A floor-cleaning robot needs a visible wall on its left flank, 100,000 a year; heights are from the floor, radii from the robot's upright axis, angles from its front. The wall continues a round deck of radius 181 mm that rests at height 76 and hangs a skirt of radius 177.3 inside the wall down to height 71, leaves free a bottom cover of radius 172.4 whose edge is at height 20 and a chassis floor of radius 172 at heights 24 to 27, and is held on two chassis posts at radius 169, 97 and 118 degrees round, with their tops at height 33. A moving bumper ahead can come back to 4 mm behind the robot's axis, a trim tab begins at 125.6 degrees, and the wall scrapes along furniture when the 4.6 kg robot passes at 0.28 m/s.

The panel has to look like part of the deck and shrug off scrapes, so it is a 3 mm wall of PC-ABS, injection moulded. It meets the deck at radius 181 and leans in by 1 degree toward the floor, which is also its draft. It runs from 91.5 to 124.4 degrees, clear of the bumper at full travel and of the tab.

The foot is rounded by 5 mm outside and turns inward as a flange, which stiffens the long lower edge and stops about 0.4 mm from the bottom cover. Two lugs, 2 mm thick, reach in to the posts on ribs that taper from 2.1 wide above the flange to 1.7 at the lugs' top, and take 2.2 mm screws through 2.5 mm holes. Inside each end stands a rib that deepens toward the foot. It stiffens the free edge, and its 4 degree lean lets the mould's halves shut there without rubbing.

The model, in CadQuery:

```python
"""Left side panel."""

import math
import cadquery as cq

DRAFT, RIB_DRAFT, SHUT_OFF = 1, 0.6, 4  # the last where the mould's halves shut on each other
WALL = 3
SKIN = 2
SMALL_CLEAR = 2.5
BELLY, FLAT_R, RIM_SLOPE = 10, 151, 25
COVER_SIDE_R = 172.4
BODY_R = 181
FLOOR_R = 172
SHOULDER = 76
DECK = 86
SIDE_FROM = 91.5
SIDE_TO = 124.4
PANEL_LUG_R = 169
PANEL_LUG_Z = 33
SIDE_LUGS = (97, 118)


def polar(r, degrees):
    return r * math.cos(math.radians(degrees)), r * math.sin(math.radians(degrees))


def rim(r, degrees):
    """The point at radius r, so many degrees from the front toward the right."""
    return polar(r, 90 - degrees)


def lean(height, draft=DRAFT):
    return abs(height) * math.tan(math.radians(draft))


def belly_z(r):
    return BELLY + lean(r - FLAT_R, RIM_SLOPE)


def turned(profile):
    """A profile of corners (r, z) revolved about an upright axis."""
    return cq.Workplane("YZ").polyline(profile).close().revolve(360, (0, 0), (0, 1))


def bowl(r, foot, round_r, rise=0):
    """The body within a side wall that leans out to r at the shoulder and is rounded at its foot; rise gives its inside."""
    top = SHOULDER + bool(rise)
    profile = [
        (0, foot + rise),
        (r - rise - lean(SHOULDER - foot), foot + rise),
        (r - rise + lean(top - SHOULDER), top),
        (0, top),
    ]
    return turned(profile).faces("<Z").edges().fillet(max(round_r - rise, 0.5))


def wedge(start, end, inset):
    """The corners between two angles from the front, with the ends moved inward by inset."""
    sides = ((60, start, 90), (260, start, 90), (260, end, -90), (60, end, -90))
    corners = []
    for r, angle, turn in sides:
        (x, y), (dx, dy) = rim(r, angle), rim(inset, angle + turn)
        corners.append((x + dx, y + dy))
    return corners


def sector(start, end, top, inset):
    """A wedge between two angles from the front, with draft on its ends."""
    bottom = 15
    return (
        cq.Workplane("XY", origin=(0, 0, top))
        .polyline(wedge(start, end, inset))
        .close()
        .workplane(offset=bottom - top)
        .polyline(wedge(start, end, inset + lean(top - bottom, RIB_DRAFT)))
        .close()
        .loft(ruled=True)
    )


def screw_lug():
    """A screw lug that stands on a rib off a panel's wall."""
    y0, y1, top = PANEL_LUG_R + 1.6, 190, PANEL_LUG_Z + 2
    width, length, narrower = 2.6, y1 - y0, 2 * lean(top - BELLY)
    rib = (
        cq.Workplane("XY", origin=(0, (y0 + y1) / 2, BELLY))
        .rect(width, length)
        .workplane(offset=top - BELLY)
        .rect(width - narrower, length - narrower)
        .loft(ruled=True)
    )
    boss = cq.Workplane("XY", origin=(0, PANEL_LUG_R, PANEL_LUG_Z)).circle(3).extrude(2)
    return rib.union(boss)


def under_lugs(r):
    """The room for the bottom cover's rim of radius r, and for the chassis."""
    return turned([
        (0, 15),
        (r + 0.45, 15),
        (r + 0.3, belly_z(r) + WALL),
        (FLOOR_R + 0.1, PANEL_LUG_Z),
        (0, PANEL_LUG_Z),
    ])


def within_end_ribs():
    """The room between the leaning ribs that stiffen the ends of the side panels."""
    foot, r = belly_z(COVER_SIDE_R) + WALL, BODY_R - WALL - 0.1
    return turned([(0, foot), (r - lean(SHOULDER - foot, SHUT_OFF), foot), (r, SHOULDER), (0, SHOULDER)])


def make_right_side_panel():
    foot = belly_z(COVER_SIDE_R)
    inside = bowl(BODY_R, foot, 5, WALL).intersect(sector(SIDE_FROM, SIDE_TO, DECK, SKIN - 0.4))
    panel = (
        bowl(BODY_R, foot, 5)
        .cut(inside)
        .cut(within_end_ribs())
        .intersect(sector(SIDE_FROM, SIDE_TO, DECK + 1, -0.4))
    )

    within = bowl(BODY_R, foot, 5, 1)
    for a in SIDE_LUGS:
        panel = panel.union(screw_lug().rotate((0, 0, 0), (0, 0, 1), -a).intersect(within))

    holes = (
        cq.Workplane("XY", origin=(0, 0, 30))
        .pushPoints([rim(PANEL_LUG_R, a) for a in SIDE_LUGS])
        .circle(SMALL_CLEAR / 2)
        .extrude(10)
    )
    return panel.cut(under_lugs(COVER_SIDE_R)).cut(holes)


result = make_right_side_panel().mirror("YZ")
```
